A robot's base is open underneath for assembly and needs closing against dust and splash. The opening ends in a round recess, 290 mm across and 9 mm deep from the floor, with eight M4 threads on a 272 mm circle. A rubber gasket, 1.25 mm thick when squeezed, lies between. Nothing may touch the floor, and the socket-head screws stand 4 mm high. Inside, a cable harness slides over a sheet glued to this part, and an M4 earth lug must be fixed 108 mm from the centre. Yearly need: 400.

The height budget sets the thickness. Of the recess's 9 mm, the gasket takes 1.25 and the screw heads 4, so 3.75 mm remain for the cover and its clearance. A 2 mm sheet leaves the heads 1.75 mm off the floor.

It is a flat disc, laser cut from mild steel to 288 mm, which gives 1 mm of play all round in the recess. Eight 4.5 mm holes take the screws. With no rim or bead it lies flat on the gasket, and the glued sheet lies flat on it.

The earth lug gets a tapped M4 hole straight in the sheet. That is only about three turns of thread, enough for a lug that carries no load. Zinc plating protects the steel from damp floors.

The model, in build123d:

```python
"""Bottom cover, drawn upside down: its face at z = 0 lies against the gasket, and z points to the floor."""

import math
from collections import namedtuple
from build123d import *

PITCH = {3: 0.5, 4: 0.7, 5: 0.8, 6: 1.0, 8: 1.25, 10: 1.5, 12: 1.5, 36: 1.5}  # M12 and M36 are fine threads
CLEAR = {3: 3.4, 4: 4.5, 5: 5.5, 6: 6.6, 8: 9, 10: 11}
Reducer = namedtuple("Reducer", "out out_pcd out_count out_screw thread body case_from flange flange_from flange_to length pcd count screw ratio grams")
REDUCERS = {
    1: Reducer(150, 118, 9, 10, 20, 190, 6, 222, 26, 46, 58, 207, 12, 8, 32.5, (10200, 2800, 450)),
    2: Reducer(118, 96, 12, 10, 20, 157, 6, 183, 22, 44, 66, 170, 16, 6, 121, (8000, 2300, 180)),
    3: Reducer(94, 64, 9, 8, 17, 113, 6, 133, 21, 41, 62, 123, 16, 5, 105, (3700, 1050, 160)),
    4: Reducer(76, 57, 12, 4, 8, 90, 3, 115, 12, 21, 48.5, 102, 12, 4, 50, (1700, 320, 130)),
    5: Reducer(56, 40, 8, 4, 8, 70, 4, 90, 22, 27, 28, 80, 8, 4, 80, (540, 200, 30)),
    6: Reducer(50, 40, 8, 3, 8, 56, 4, 79, 12, 19, 30, 72, 8, 3, 50, (370, 150, 14)),
}
R1, R2, R3, R4, R5, R6 = REDUCERS.values()
Dowel = namedtuple("Dowel", "d land shank press length sunk r angle")  # a diamond pin, pressed into a link by its p6 shank, clocks that in a hole of the reducer's output, d across and sunk deep
LARGE_DOWEL, SMALL_DOWEL = (8, 1.6, 6, 0.015, 21, 13), (4, 0.8, 3, 0.01, 12, 7)
DOWELS = {1: Dowel(*LARGE_DOWEL, 59, 20), 2: Dowel(*LARGE_DOWEL, 35, 15), 3: Dowel(*LARGE_DOWEL, 38.5, 20), 4: Dowel(*SMALL_DOWEL, 28.5, 15), 5: Dowel(*SMALL_DOWEL, 20, 22.5), 6: Dowel(*SMALL_DOWEL, 20, 247.5)}
J1_OUTLET_R = 43
J1_OUTLET_ANGLE = -20
J1_OUTLET_D = 8
SLEEVE_FLANGE = (74, 4)
SLEEVE_PCD = 62
FOOT_TOP = 28
ANCHOR = 130
ANCHOR_HOLE = 18
EYE_X = 97
EYE_Y = 164
BOX_X = -265
SHELF_LOW = 48
SHELF_Z = 66
SHELF_BORE = (18, 10)
BASE_EARTH, BOTTOM_EARTH = (45, 60), (-88, 62)  # earth lugs on a boss over the cable strip, and on the bottom cover
PORT_Z = 57
BOTTOM_Z = 9
BOTTOM_D, BOTTOM_T, BOTTOM_PCD = 288, 2, 272
STRIP_X = -162
STRIP_Z = 40
STRIP_SCREWS = [(20, 15), (-20, 15)]
PLATE_SIZE = (318, 132)
PLATE_Z = 83


def rear(x, y=0, z=0):
    """A face that looks back; a point on it reads (-y, z)."""
    return Plane((x, y, z), x_dir=(0, -1, 0), z_dir=(-1, 0, 0))


def top(z, x=0, y=0):
    return Plane((x, y, z), x_dir=(1, 0, 0), z_dir=(0, 0, 1))


def under(z, x=0, y=0):
    """A face that looks down; a point on it reads (x, -y)."""
    return Plane((x, y, z), x_dir=(1, 0, 0), z_dir=(0, 0, -1))


def polar(r, angle):
    return r * math.cos(math.radians(angle)), r * math.sin(math.radians(angle))


def circle(pcd, count, start=0):
    return [polar(pcd / 2, start + 360 * k / count) for k in range(count)]


def corners(x, y):
    return [(x, y), (-x, y), (-x, -y), (x, -y)]


def outline(points, radii):
    """A polygon with a radius at each corner, or one for all."""
    radii = radii if isinstance(radii, (list, tuple)) else [radii] * len(points)
    with BuildSketch() as sketch:
        turning = sum(a[0] * b[1] - b[0] * a[1] for a, b in zip(points, [*points[1:], points[0]]))
        Polygon(*(points if turning > 0 else points[::-1]), align=None)
        for point, r in zip(points, radii):
            if r:
                fillet(sketch.vertices().sort_by_distance((*point, 0))[0], r)
    return sketch.face()


Holes = namedtuple("Holes", "plane points d depth kind", defaults=["drilled"])


def tapped(plane, points, d, depth):
    return Holes(plane, points, d, depth, "tapped")


def dowel_at(axis):
    return polar(DOWELS[axis].r, DOWELS[axis].angle)


def dowel_hole(axis, plane, depth, point=None):
    return Holes(plane, [point or dowel_at(axis)], DOWELS[axis].shank, depth, "reamed")


def out_holes(r):
    return circle(r.out_pcd, r.out_count)


PLATE_SCREWS = [(x * (PLATE_SIZE[0] / 2 - 7), z * (PLATE_SIZE[1] / 2 - 6)) for x in (-1, 0, 1) for z in (-1, 1)]
SLEEVE_Z, J1_SCREW_Z = SHELF_LOW + SLEEVE_FLANGE[1], SHELF_LOW + SHELF_BORE[1]
BASE_HOLES = {
    "heads": Holes(under(SHELF_LOW), out_holes(R1), *SHELF_BORE, "flat"),
    "output": Holes(under(J1_SCREW_Z), out_holes(R1), CLEAR[R1.out_screw], SHELF_Z - J1_SCREW_Z),
    "sleeve": tapped(under(SLEEVE_Z), circle(SLEEVE_PCD, 3), 4, 8),
    "guard": tapped(under(SHELF_LOW), circle(R1.out_pcd, 3, 60), 4, 9),
    "dowels": Holes(under(0), [(EYE_X + 3, ANCHOR), (EYE_X + 3, -ANCHOR)], 10, 14, "reamed"),
    "bottom": tapped(under(BOTTOM_Z), circle(BOTTOM_PCD, 8, 22.5), 4, 9),
    "J1 dowel": dowel_hole(1, top(SHELF_Z), 13),
    "J1 outlet": Holes(top(SHELF_Z), [polar(J1_OUTLET_R, J1_OUTLET_ANGLE)], J1_OUTLET_D, SHELF_Z - PORT_Z),
    "anchors": Holes(under(0), corners(ANCHOR, ANCHOR), ANCHOR_HOLE, FOOT_TOP),
    "eyes": tapped(under(0), corners(EYE_X, EYE_Y), 10, FOOT_TOP + 3.5),
    "plate": tapped(rear(BOX_X, 0, PLATE_Z), PLATE_SCREWS, 5, 12),
    "strip": tapped(rear(STRIP_X, 0, STRIP_Z), STRIP_SCREWS, 4, 10),
    "earth": tapped(rear(STRIP_X, 0, STRIP_Z), [BASE_EARTH], 4, 10),
}
Plate = namedtuple("Plate", "outline radius thickness cuts taps", defaults=[()])


def rounds(points, d):
    return [(point, d, d, d / 2) for point in points]


BOTTOM_COVER = Plate(None, BOTTOM_D / 2, BOTTOM_T, rounds(BASE_HOLES["bottom"].points, CLEAR[4]), [([BOTTOM_EARTH], 4, PITCH[4])])


def cut_out(at, width, height, r):
    with BuildSketch() as shape:
        with Locations(at):
            if width == height == 2 * r:
                Circle(r)
            elif min(width, height) == 2 * r:
                SlotOverall(max(width, height), 2 * r, rotation=90 * (height > width))
            else:
                RectangleRounded(width, height, r)
    return shape.face()


def blank(plate):
    return outline(plate.outline, plate.radius) if plate.outline else cut_out(*rounds([(0, 0)], 2 * plate.radius)[0])


plate = BOTTOM_COVER

with BuildPart() as part:
    with BuildSketch():
        add(blank(plate))
        add([cut_out(*cut) for cut in [*plate.cuts, *(hole for points, d, _ in plate.taps for hole in rounds(points, d))]], mode=Mode.SUBTRACT)
    extrude(amount=plate.thickness)

result = part.part
```
